The cup dispenser of our kiosk hangs on the chamber's left wall, and I need the shelf that carries it. With its cups it weighs about 8 kg, centred 146 mm out from the wall.

Datum: wall face, and front of the dispenser's pan, in mm. The pan is flat underneath and 212 deep from front to back. It has M4 nuts at (43, 110), (63, 75), (43, 195) and (118, 195), given as distance from wall, then from front. Two motor screws with 7 mm heads stick out below it at (112, 34) and (112, 62), and slide 2 either way for belt tension. More heads begin 148 from the wall, with the cup outlet beyond.

Two gussets, 135 long and 2 thick, support the shelf from below at 22 and 175 from the front.

The chamber is damp and wiped daily. 300 a year.

At the wall the load makes 8 x 9.81 x 0.146 = 11.5 N m. The gussets take that, so the shelf can be a single folded sheet of 2 mm DC01, welded to wall and gussets and coated with them.

It reaches 134.8 mm out, as far as the gussets do, and stops 13 mm short of the next screw heads and clear of the outlet. Between its upturned edges it is 214 mm wide, which leaves the pan 1 mm at each side and locates it from front to back while the screws go in. The load's centre lies 11 mm beyond the shelf's tip, so the dispenser tips off unless it is held until the screws are in, and again when they come out.

The front edge rises as a 100 mm cheek that slopes down from the wall to the tip. It stiffens the shelf and adds weld length where the moment is greatest. The rear edge is a 10 mm lip. The cheek has no holes: nothing fastens to it, and in a damp chamber they would only gather dirt that the daily wipe can't reach.

Four 5.5 mm holes take the pan's screws from below. Two 14 mm holes clear the motor's screw heads over their whole adjustment.

The part in CadQuery (millimetres):

```python
"""Dropper bracket. A shelf with a pointed cheek in front, welded to the left wall.
The wall's face lies at x = -512.8 and the front of the pan at y = -310; z = 0 is the shelf's top, on which the pan lies."""

import cadquery as cq

HALF_W = 535
SKIN = 1.2
LINER = 1
PLATE = 2
SLIM = 20
FRAME_X = HALF_W - SKIN
POST_IN = FRAME_X - SLIM
WALL = POST_IN - LINER
PAN_Y = (-310, -98)
SCROLL_DRIVE = (-371, -262)
BELT_TAKE_UP = 4
BRACKET_TIP, BRACKET_H = -378, 100
DROPPER_SCREWS = ((-470, -200), (-450, -235), (-470, -115), (-395, -115))
WORM_BOLTS, WORM_BOLT_X = (42, 28), 9  # the small gearmotor's four M4
SIDES = (-1, 1)


def grid(w, h, x=0, y=0):
    return [(x + i * w / 2, y + j * h / 2) for i in SIDES for j in SIDES]


SCROLL_MOTOR_HOLES = grid(*WORM_BOLTS, SCROLL_DRIVE[0] - WORM_BOLT_X, SCROLL_DRIVE[1])

y0, y1 = PAN_Y[0] - PLATE - 1, PAN_Y[1] + PLATE + 1
bend_in, bend_out = PLATE, 2 * PLATE

# the bent sheet: front cheek, shelf and rear lip
bracket = (
    cq.Workplane("YZ", origin=(-WALL, 0, 0))
    .moveTo(y0, BRACKET_H)
    .lineTo(y0, bend_out - PLATE)
    .tangentArcPoint((bend_out, -bend_out))
    .lineTo(y1 - bend_out, -PLATE)
    .tangentArcPoint((bend_out, bend_out))
    .lineTo(y1, 10)
    .lineTo(y1 - PLATE, 10)
    .lineTo(y1 - PLATE, bend_in)
    .tangentArcPoint((-bend_in, -bend_in))
    .lineTo(y0 + PLATE + bend_in, 0)
    .tangentArcPoint((-bend_in, bend_in))
    .lineTo(y0 + PLATE, BRACKET_H)
    .close()
    .extrude(BRACKET_TIP + WALL)
)

# the slope of the cheek
slope = (
    cq.Workplane("XZ", origin=(0, y1, 0))
    .polyline([(-WALL + 16, BRACKET_H), (BRACKET_TIP - 4, 10), (BRACKET_TIP, 10), (BRACKET_TIP, BRACKET_H)])
    .close()
    .extrude(y1 - y0)
)
bracket = bracket.cut(slope)

# the holes in the shelf
screw_holes = cq.Workplane("XY").pushPoints(DROPPER_SCREWS).circle(5.5 / 2).extrude(-PLATE)
motor_holes = (
    cq.Workplane("XY")
    .pushPoints(SCROLL_MOTOR_HOLES[:2])
    .circle((10 + BELT_TAKE_UP) / 2)
    .extrude(-PLATE)
)
bracket = bracket.cut(screw_holes).cut(motor_holes)

result = bracket
```
